In a toy's gearbox, the last wheel turns loosely on its shaft and drives it through this part. When a child holds the toy's legs, the wheel must slip.

- The wheel's face is the datum. On it stand six dogs, 60° apart, between radii 4.2 and 5.6 mm. They are 0.75 mm high, 2.1 mm wide at the root and 1.24 mm at the tip.
- A spring presses the wheel against this part with 9 N.
- The shaft is 3 mm steel, knurled here, and turns at 61 rpm. This part must turn with it.
- It passes 0.1 N m in normal use and is to let go near 0.15 N m.
- The gearbox wall is 3.7 mm from the datum. Within 9 mm of the axis nothing else is in the way.
- 100,000 are needed every year.

The wheel has to ride up and over at a set torque, again and again, so I choose acetal, which slides well and wears slowly. At this size and number it is injection moulded.

Six notches take the dogs. Their flanks lean 30°, like those of the dogs, and turn torque into a push against the spring. The notches are 0.87 mm deep and 0.05 mm wider on each side, so a dog seats without touching the bottom.

At 0.15 N m each dog presses with 0.15/0.0049/6 = 5 N. On about 1 mm² of flank that is 5 MPa. The slip torque depends on friction as well as on the ramp, so it is to be tested.

The notched flange is 10.8 mm across and 2 mm thick. A 6 mm neck behind it makes the part 3.4 mm long and leaves 0.3 mm to the wall. The bore is 0.08 mm under the shaft, and the knurl bites into it along the whole length.

The part in build123d (millimetres):

```python
"""Clutch hub. The wheel's dogs sit in six notches of its face."""

import math
from build123d import *

def polar(radius, angle, about=(0, 0)):
    return about[0] + radius * math.cos(math.radians(angle)), about[1] + radius * math.sin(math.radians(angle))


SHAFT = 3.0
TIGHT = 0.08
CASE_X = 13.0
CASE_WALL = 1.6
CLUTCH_X = (1.2, 4.8, 7.7)


def spot(axis, u, v, s):
    """The point at s along the axis. Across x, (u, v) is (y, z); across y, (x, z); across z, (x, y)."""
    return Vector(*{"x": (s, u, v), "y": (u, s, v), "z": (u, v, s)}[axis])


def contour(outline, to_space, grow=0.0):
    """A closed wire through corners (u, v) or (u, v, radius), moved outward by grow."""
    corners = [Vector(p[0], p[1]) for p in outline]
    sense = math.copysign(1, sum(a.cross(b).Z for a, b in zip(corners, corners[1:] + corners[:1])))
    runs = []
    for k, p in enumerate(corners):
        a, b = (p - corners[k - 1]).normalized(), (corners[(k + 1) % len(corners)] - p).normalized()
        turn = math.atan2(a.cross(b).Z, a.dot(b))
        p = p + Vector(a.Y + b.Y, -a.X - b.X) * (sense * grow / (1 + a.dot(b)))
        if len(outline[k]) > 2 and outline[k][2]:
            r = max(outline[k][2] + grow * sense * math.copysign(1, turn), 0.15)
            leg = r * math.tan(abs(turn) / 2)
            runs.append([p - a * leg, p + (b - a).normalized() * (r / math.cos(turn / 2) - r), p + b * leg])
        else:
            runs.append([p])
    for k, (run, after) in enumerate(zip(runs, runs[1:] + runs[:1])):
        assert (after[0] - run[-1]).dot(corners[(k + 1) % len(corners)] - corners[k]) > -1e-6, f"no room for the corner at {outline[k]}"
    runs = [[to_space(p.X, p.Y) for p in run] for run in runs]
    edges = []
    for run, after in zip(runs, runs[1:] + runs[:1]):
        edges += [Edge.make_three_point_arc(*run)] if len(run) == 3 else []
        edges += [Edge.make_line(run[-1], after[0])] if (run[-1] - after[0]).length > 1e-5 else []
    return Wire(edges)


def prism(axis, outline, a, b, draft=0.0, grow=0.0, true_at=None):
    """An outline drawn from a to b along the axis, narrowing by the draft."""
    lean = math.tan(math.radians(draft)) * math.copysign(1, b - a)
    ends = [contour(outline, lambda u, v: spot(axis, u, v, s), grow - lean * (s - (a if true_at is None else true_at))) for s in (a, b)]
    return Solid.make_loft(ends, ruled=True) if draft else Solid.extrude(Face(ends[0]), spot(axis, 0, 0, b - a))


def turned(axis, at, profile):
    """A profile of (radius, station) or (radius, station, corner radius), revolved about the axis through at."""
    face = Face(contour(profile, lambda r, s: spot(axis, *polar(r, 37, at), s)))
    return Solid.revolve(face, 360, Axis(spot(axis, *at, 0), spot(axis, 0, 0, 1)))


def cut(*tools):
    add(tools, mode=Mode.SUBTRACT)


length = CASE_X - CASE_WALL - 0.3 - CLUTCH_X[2]
with BuildPart() as hub:
    add(turned("z", (0, 0), [(0, 0), (5.4, 0), (5.4, 2), (3, 2), (2.95, length), (0, length)]))
    notch = prism("x", [(-1.1, 0), (1.1, 0), (0.6, 0.87), (-0.6, 0.87)], 4, 6)
    cut(*(notch.rotate(Axis.Z, 60 * k) for k in range(6)))
    Hole((SHAFT - TIGHT) / 2)

result = hub.part
```
